Needed: the forearm of a six-axis arm, from J4 to the wrist. Datum: centre of J4's output face, x along the arm.

- J4: 63 mm spigot, eight M5 on 47 mm, 4 mm dowel at 23.5 mm radius. A cable sleeve's hub (38 mm spigot, 57 mm flange) sits under the screw heads and goes in from the wrist end.
- J5's axis crosses at x = 232. The wrist is 74 mm wide and swings ±120°; its front corner then comes back to 72 mm behind the axis.
- One side takes J5's reducer, the other a bearing cap. Both have a 70 mm body and a 90 mm flange seated 46 mm from the middle, with eight and four M4 on 82 mm.
- J5's motor, 40 mm square and 95 long, lies across the arm 108.7 mm behind J5, on four M4 at ±9 by ±27.5 mm. They hold its 44 by 68 mm plate, which slides 2 mm each way to tighten the belt. Its belt runs outside the reducer.
- Each side closes with a hollow, flat-rimmed cover, 60 mm from the middle, on six M3: ±33 mm at x = 90, ±35 mm at x = 174 and 267.
- J6's two connectors stand on the bearing cap's side, 46 mm from the middle, on one M3 each: ±17 mm at x = 170.
- At the zero of J4 and of J5, a 4 mm gauge plate drops into a notch here and one in the neighbour.

J3's peak, 178 N m, is the worst bending at work. A run-away into J3's stop ends at 14 kN on a 47 mm lever: 660 N m at most. Dusty shop; 300 a year.

The shape goes from a round neck to a fork with a motor inside, so I cast it in A356 with sand cores and mill the seats and flat faces.

The neck is 88 mm across with 6 mm walls: 178,000/29,700 = 6 MPa at work, and 660,000/29,700 = 22 MPa at most in a run-away. A356 yields at about 165 MPa once it is heat treated to T6. From there the skin widens to carry the motor crosswise.

The fork's gap is 76 mm, 1 mm clear of the wrist on each side. Its root lies 78 mm behind J5, 6 mm clear of the wrist's corner at 120°.

Both cheeks are bored 70 mm in line, so reducer and bearing cap share one axis. The pockets behind the covers hold the motor's plate and the reducer's input on one side, and J6's connectors on the other. The belt, 63.5 to 69.5 mm from the middle, and the coils of J6's leads lie beyond the 60 mm face, inside the covers.

A 60 mm hole in the fork's root lets the sleeve's 57 mm flange through and gives a straight run to the M5 screws while J5's motor and the wrist are out, so sleeve and screws go in first. A rubber plug closes it. The dowel is pressed in here, so the reducer needs no pressing.

The model, in FreeCAD:

```python
"""Forearm. x runs along the arm, but starts 138 mm behind the brief's datum: J4's output face is at x = 138 and J5's axis at x = 370. J5's reducer is on the -y side."""

import math
import FreeCAD as App
import Part
from FreeCAD import Vector

FOREARM = 370
STOCK = 2.5  # on cast faces that are machined
LEAD = 0.5  # chamfer at seats and spigots
TIGHT = 0.03
PILOT_DEPTH = 2  # of the recess that centres a link on its reducer
COARSE = {3: 0.5, 4: 0.7, 5: 0.8, 6: 1, 8: 1.25, 10: 1.5, 12: 1.75}
CLEARANCE = {3: 3.4, 4: 4.5, 5: 5.5, 6: 6.6, 8: 9, 10: 10.5, 12: 13.5}
DRILL_POINT = math.tan(math.radians(20)) / 2  # of a 140 degree drill, times its diameter

# Strain-wave units; case and out are (bolt circle, count, thread)
WAVE_25_HOLLOW = dict(length=52, flange=14, output=63, out=(47, 8, 5))
WAVE_20 = dict(outer=90, body=70, case=(82, 8, 4))
DOWEL_LENGTH = {4: 10, 6: 12}
OUTPUT_DOWELS = {"J4": (4, 23.5)}
NOTCH, NOTCH_DEPTH, NOTCH_REACH = 4, 2.5, 24
BELT_PITCH = 3
MOTOR_TEETH = 25
J5_TEETH = 30
J5_BELT = 300
MOTOR_SLOTS = (27.5, 9)
NOSE_FACE = 100
FORK_ROOT, FORK_GAP, FORK_SIDE, FORK_R, FORK_FLOOR, FOREARM_WALL = 292, 38, 60, 56, 46, 6
NECK_WALL, NECK_BORE, ACCESS_D = 12, 38, 60
FOREARM_ROWS = [(126, 44, 44, 2), (152, 44, 44, 2), (185, 51, 46, 2.7), (218, 64, 50, 4.6), (260, 66, 53, 5), (320, 66, 51, 5), (372, 65, 48, 5)]
SIDE_SCREWS = (228, 33), (312, 35), (405, 35)
J6_SOCKET_X = -82
J6_SOCKET_SCREW = (20, 17)


def plane(origin, x_dir, z_dir):
    return App.Placement(origin, App.Rotation(x_dir, z_dir.cross(x_dir), z_dir, "ZXY"))


def offset(on, distance):
    return on * App.Placement(Vector(0, 0, distance), App.Rotation())


def facing(normal, at=0.0, u=0.0, v=0.0):
    """The plane that looks along "+x", "-y" and so on, at that place on the axis. u and v move its origin along the other two axes, in their order."""
    k, sign = "xyz".index(normal[1]), 1 if normal[0] == "+" else -1
    origin = [(at, u, v), (u, at, v), (u, v, at)][k]
    way = [sign if i == k else 0 for i in range(3)]
    return plane(Vector(*origin), Vector(0, 1, 0) if k == 0 else Vector(1, 0, 0), Vector(*way))


def circle_of(pitch_circle, count):
    """Evenly spaced; the first lies half a pitch from the u axis."""
    return [polar(pitch_circle / 2, 180 / count + 360 * k / count) for k in range(count)]


def polar(radius, angle):
    return radius * math.cos(math.radians(angle)), radius * math.sin(math.radians(angle))


def corners_of(u, v):
    return [(u, v), (-u, v), (-u, -v), (u, -v)]


def box_of(u0, u1, v0, v1, radius=0):
    return [(u0, v0, radius), (u1, v0, radius), (u1, v1, radius), (u0, v1, radius)]


def face_of(corners):
    """The face in XY with the corners (u, v) or (u, v, radius)."""
    turns = []
    for before, here, after in zip(corners[-1:] + corners[:-1], corners, corners[1:] + corners[:1]):
        p, radius = Vector(here[0], here[1], 0), here[2] if len(here) > 2 else 0
        if radius:
            a = (Vector(before[0], before[1], 0) - p).normalize()
            b = (Vector(after[0], after[1], 0) - p).normalize()
            half = math.acos(a.dot(b)) / 2
            reach = radius / math.tan(half)
            middle = p + (a + b).normalize() * (radius / math.sin(half) - radius)
            turns.append((p + a * reach, p + b * reach, middle))
        else:
            turns.append((p, p, None))
    edges = []
    for turn, following in zip(turns, turns[1:] + turns[:1]):
        start, end, middle = turn
        if middle is not None:
            edges.append(Part.Arc(start, middle, end).toShape())
        if (following[0] - end).Length > 1e-6:
            edges.append(Part.makeLine(end, following[0]))
    return Part.Face(Part.Wire(edges))


def prism(corners, on, height):
    return face_of(corners).extrude(Vector(0, 0, height)).transformed(on.toMatrix())


def spin(profile, on):
    """Revolves the corners (radius, height) about the plane's normal."""
    face = face_of(profile).rotated(Vector(0, 0, 0), Vector(1, 0, 0), 90)
    return face.revolve(Vector(0, 0, 0), Vector(0, 0, 1), 360).transformed(on.toMatrix())


def rod(d, low, high, on):
    return Part.makeCylinder(d / 2, high - low, Vector(0, 0, low)).transformed(on.toMatrix())


def keyhole(start, half, radius, corner, sweep=14):
    """A round end about the origin, with a straight tail that begins at u = start."""
    lean = math.acos((half + sweep) / (radius + sweep))
    reach = (radius * math.cos(lean) - half) / math.tan(lean) + radius * math.sin(lean)
    side = [(start, -half, corner), (-reach, -half, sweep), (-radius * math.tan(lean / 2), -radius, radius), (radius, -radius, radius)]
    return side + [(u, -v, r) for u, v, r in side[::-1]]


def drill(on, spots, d, depth, kind="plain"):
    """A pattern of holes that go into the plane. depth is that of the full diameter, the thread ("tap") or the reamed part ("ream")."""
    pilot, drilled = d, depth
    if kind == "tap":
        pilot, drilled = round(d - COARSE[d], 2), depth + 2 * COARSE[d]
    elif kind == "ream":
        pilot, drilled = round(round(d) - 0.2, 2), depth + 1
    below = [(pilot / 2, -depth), (pilot / 2, -drilled)] if kind != "plain" else []
    hole = spin([(0, 0), (d / 2, 0), (d / 2, -depth), *below, (0, -drilled - pilot * DRILL_POINT)], App.Placement())
    return Part.makeCompound([hole.translated(Vector(u, v, 0)) for u, v in spots]).transformed(on.toMatrix())


def bolt_circle(on, pattern, depth, kind="plain"):
    """Tapped or clearance holes for a pattern (bolt circle, count, thread)."""
    pitch_circle, count, thread = pattern
    return drill(on, circle_of(pitch_circle, count), thread if kind == "tap" else CLEARANCE[thread], depth, kind)


def bore(on, d, depth, lead=LEAD):
    """A flat-bottomed bore into the plane."""
    mouth = [(d / 2 + lead, 0), (d / 2, -lead)] if lead else [(d / 2, 0)]
    return spin([(0, 0), *mouth, (d / 2, -depth), (0, -depth)], on)


def dowel_hole(joint, on, fit):
    """For the dowel of that joint's output. fit is added to the dowel's size: -TIGHT where it is pressed in."""
    d, radius = OUTPUT_DOWELS[joint]
    return drill(on, [(radius, 0)], d + fit, DOWEL_LENGTH[d] / 2 + 0.5, "ream")


def zero_mark(face, radius):
    """The plane of a notch in the rim of a face: its origin is the notch's root, and u points outward."""
    return face * App.Placement(Vector(radius - NOTCH_DEPTH, 0, 0), App.Rotation())


def notch(mark):
    return prism(box_of(0, NOTCH_REACH, -NOTCH / 2, NOTCH / 2, NOTCH / 2), offset(mark, -NOTCH), NOTCH + 1)


def face_off(on):
    """All that stands over the plane."""
    return prism(box_of(-600, 600, -600, 600), on, 60)


def spline(points, first, last):
    """A cubic through the points at parameters 0, 1, 2 and so on, with these derivatives at its ends."""
    count = len(points)
    factors, slopes = [0.0], [first]
    for i in range(1, count - 1):
        factors.append(1 / (4 - factors[-1]))
        slopes.append(((points[i + 1] - points[i - 1]) * 3 - slopes[-1]) * factors[-1])
    slopes.append(last)
    for i in range(count - 2, 0, -1):
        slopes[i] = slopes[i] - slopes[i + 1] * factors[i]
    poles = [points[0], points[0] + first * (1 / 3)]
    for i in range(1, count - 1):
        poles.append((points[i] + slopes[i] * (1 / 3)) * 2 - (points[i + 1] - slopes[i + 1] * (1 / 3)))
    poles += [points[-1] - last * (1 / 3), points[-1]]
    curve = Part.BSplineCurve()
    curve.buildFromPolesMultsKnots(poles, [4] + [1] * (count - 2) + [4], [float(i) for i in range(count)], False, 3)
    return curve.toShape()


def section(x, half, high, n, slope):
    """The outline across X at x, half and high from the axis to its sides. n: 2 an ellipse, 3 full, 6 nearly square. Both halves lean in from the middle by slope, the draft."""
    lean, edges = min(slope * high, 0.6 * half), []
    for top in (high, -high):
        fine = []
        for k in range(401):
            t = k * math.pi / 400
            rise = abs(math.sin(t)) ** (2 / n) if 0 < k < 400 else 0
            fine.append(Vector(x, (half - lean * rise) * math.copysign(abs(math.cos(t)) ** (2 / n), math.cos(t)), top * rise))
        run = [0.0]
        for a, b in zip(fine, fine[1:]):
            run.append(run[-1] + (b - a).Length)
        points = [fine[0]]
        for k in range(1, 12):
            s = run[-1] * k / 12
            i = max(j for j in range(400) if run[j] <= s)
            points.append(fine[i] + (fine[i + 1] - fine[i]) * ((s - run[i]) / (run[i + 1] - run[i])))
        points.append(fine[-1])
        ways = [Vector(0, -lean, way * top).normalize() * (run[-1] / 12) for way in (1, -1)]
        edges.append(spline(points, *ways))
    return Part.Wire(edges)


def even(rows):
    """Rows at even steps, on curves that pass through the given ones and never overshoot them: a loft through uneven sections bulges."""
    steps = [math.hypot(b[0] - a[0], max(abs(b[1] - a[1]), abs(b[2] - a[2]))) for a, b in zip(rows, rows[1:])]
    rates = [[(v - u) / h for u, v in zip(a, b)] for a, b, h in zip(rows, rows[1:], steps)]
    slopes = [rates[0], *([2 * p * q / (p + q) if p * q > 0 else 0 for p, q in zip(a, b)] for a, b in zip(rates, rates[1:])), rates[-1]]
    out, count = [], min(max(round(sum(steps) / 15), 20), 40)
    for i in range(count):
        s, k = i * sum(steps) / (count - 1), 0
        while k < len(steps) - 1 and s > steps[k]:
            s, k = s - steps[k], k + 1
        t, h = s / steps[k], steps[k]
        out.append([(1 + 2 * t) * (1 - t) ** 2 * a + t * (1 - t) ** 2 * h * p + t * t * (3 - 2 * t) * b + t * t * (t - 1) * h * q for a, b, p, q in zip(rows[k], rows[k + 1], slopes[k], slopes[k + 1])])
    return out


def neighbours(rows):
    return [(rows[max(k - 1, 0)], rows[min(k + 1, len(rows) - 1)]) for k in range(len(rows))]


def body(rows, wall=0.0, past=1.0, draft=1.5):
    """A smooth solid along X through rows (x, half width, half height, n). With wall: the room inside, which runs past the open ends."""
    if wall:
        rows = [(r[0], *(r[i] - wall * math.hypot(1, (b[i] - a[i]) / (b[0] - a[0])) for i in (1, 2)), r[3]) for r, (a, b) in zip(rows, neighbours(rows))]
        rows = [(rows[0][0] - past, *rows[0][1:]), *rows[1:-1], (rows[-1][0] + past, *rows[-1][1:])]
    rows = even(rows)
    steep = [min(math.hypot(1, abs(b[1] - a[1]) / (b[0] - a[0])), 4) for a, b in neighbours(rows)]
    return Part.makeLoft([section(*r, math.tan(math.radians(draft)) * s) for r, s in zip(rows, steep)], True, False, False, 8)


def pitch_radius(teeth):
    return teeth * BELT_PITCH / 2 / math.pi


def belt_centres(length, teeth):
    small, large = pitch_radius(MOTOR_TEETH), pitch_radius(teeth)
    straight = (length - math.pi * (small + large)) / 2
    return round((straight + math.sqrt(straight ** 2 - 2 * (large - small) ** 2)) / 2, 1)


XY = App.Placement()
J5_CENTRES = belt_centres(J5_BELT, J5_TEETH)
FOREARM_FACE = NOSE_FACE - WAVE_25_HOLLOW["flange"] + WAVE_25_HOLLOW["length"]
J5_MOTOR_X = FOREARM - J5_CENTRES
FOREARM_END, FORK_SIDES = facing("-x", FOREARM_FACE - PILOT_DEPTH), [facing("-y", -FORK_SIDE, FOREARM), facing("+y", FORK_SIDE, FOREARM)]
FORK_FLOORS = [offset(side, FORK_FLOOR - FORK_SIDE) for side in FORK_SIDES]
SIDE_SCREW_SPOTS = [(x - FOREARM, side * z) for x, z in SIDE_SCREWS for side in (1, -1)]
J5_MOTOR_POCKET = box_of(-J5_CENTRES - 25, -J5_CENTRES + 24.5, -35.5, 35.5, 6)
PILOT_FLOOR = offset(FOREARM_END, -PILOT_DEPTH)
FOREARM_SEATS = [bore(FOREARM_END, WAVE_25_HOLLOW["output"], PILOT_DEPTH), bore(PILOT_FLOOR, NECK_BORE, NECK_WALL + 4, lead=0)]
HEAD_ROOM = bore(facing("+x", FOREARM_FACE + NECK_WALL + 6), 62, 6, lead=0)  # faced from behind, for the screws' heads
FOREARM_HOLES = bolt_circle(PILOT_FLOOR, WAVE_25_HOLLOW["out"], NECK_WALL + 4)
FOREARM_DOWEL = dowel_hole("J4", PILOT_FLOOR, -TIGHT)
FOREARM_MARKS = [zero_mark(FOREARM_END, FOREARM_ROWS[0][1]), plane(Vector(FOREARM, FORK_GAP + NOTCH, FORK_R + NOTCH - NOTCH_DEPTH), Vector(0, -1, 0), Vector(0, 0, 1))]
CHEEK_SEATS = []
for side, floor in zip(FORK_SIDES, FORK_FLOORS):
    CHEEK_SEATS += [bore(side, WAVE_20["outer"] + 2, FORK_SIDE - FORK_FLOOR), bore(floor, WAVE_20["body"], FORK_FLOOR - FORK_GAP + 3)]
CAP_SCREWS = WAVE_20["case"][0], 4, 4
CHEEK_HOLES = []
for side, floor, pattern in zip(FORK_SIDES, FORK_FLOORS, (WAVE_20["case"], CAP_SCREWS)):
    CHEEK_HOLES += [drill(side, SIDE_SCREW_SPOTS, 3, 6, "tap"), bolt_circle(floor, pattern, FORK_FLOOR - FORK_GAP + 4, "tap")]
J5_PLATE_HOLES = drill(FORK_FLOORS[0], [(v - J5_CENTRES, u) for u, v in corners_of(*MOTOR_SLOTS)], 4, 11, "tap")
J6_SOCKET_PAD = box_of(J6_SOCKET_X - 8, J6_SOCKET_X + J6_SOCKET_SCREW[0] + 5, -J6_SOCKET_SCREW[1] - 4.5, J6_SOCKET_SCREW[1] + 4.5, 5.5)
J6_SOCKET_HOLES = drill(FORK_FLOORS[1], [(J6_SOCKET_X + J6_SOCKET_SCREW[0], side * J6_SOCKET_SCREW[1]) for side in (1, -1)], 3, FORK_FLOOR - FORK_GAP + 4, "tap")


def fork_gap(by=0):
    return box_of(FORK_ROOT, 500, -FORK_GAP + by, FORK_GAP - by, 5)


def cheek_pocket():
    return keyhole(-J5_CENTRES - 32, 24, WAVE_20["outer"] / 2 - STOCK, 5)


def forearm_body():
    barrel = spin([(0, -FORK_SIDE - 8), (FORK_R, -FORK_SIDE - 8, 9), (FORK_R, FORK_SIDE + 8, 9), (0, FORK_SIDE + 8)], facing("+y", 0, FOREARM))
    return body(FOREARM_ROWS).fuse(barrel).removeSplitter()


def forearm_room():
    back, inner = FOREARM_FACE + NECK_WALL + STOCK, FORK_FLOOR - 9
    limits = prism([(back, -60), (J5_MOTOR_X - 48, -60), (J5_MOTOR_X - 34, -inner), (FORK_ROOT - FOREARM_WALL, -inner, 3), (FORK_ROOT - FOREARM_WALL, FORK_SIDE - 7, 3), (back, FORK_SIDE - 7)], offset(XY, -60), 120)
    room = body(FOREARM_ROWS, FOREARM_WALL).common(limits)
    pieces = [
        rod(NECK_BORE - 2 * STOCK, FOREARM_FACE - 12, back + 1, facing("+x")),
        rod(ACCESS_D, FORK_ROOT - FOREARM_WALL - 1, FORK_ROOT + 1, facing("+x")),
        prism(fork_gap(STOCK), offset(XY, -FORK_R - 4), 2 * FORK_R + 8),
    ]
    for floor in FORK_FLOORS:
        pieces += [
            prism(cheek_pocket(), offset(floor, STOCK), 22),
            prism(box_of(-J5_CENTRES - 30, -J5_CENTRES + 23, -22, 22, 4), offset(floor, -20), 24),
            rod(WAVE_20["body"] - 2 * STOCK, -12, STOCK + 1, floor),
        ]
    for piece in pieces:
        room = room.fuse(piece)
    return room.removeSplitter()


forearm = forearm_body().cut(forearm_room())
cuts = [face_off(on) for on in (FOREARM_END, *FORK_SIDES)]
cuts += [
    prism(box_of(FORK_ROOT + 3, 500, -FORK_GAP, FORK_GAP, 10.5), offset(XY, -70), 140),
    prism(J5_MOTOR_POCKET, FORK_FLOORS[0], FORK_SIDE),
    prism(J6_SOCKET_PAD, FORK_FLOORS[1], FORK_SIDE),
]
cuts += [*FOREARM_SEATS, HEAD_ROOM, *CHEEK_SEATS]
cuts += [FOREARM_HOLES, FOREARM_DOWEL, J5_PLATE_HOLES, J6_SOCKET_HOLES, *CHEEK_HOLES]
cuts += [notch(mark) for mark in FOREARM_MARKS]
for tool in cuts:
    forearm = forearm.cut(tool)

result = forearm.removeSplitter()
Part.show(result)
```
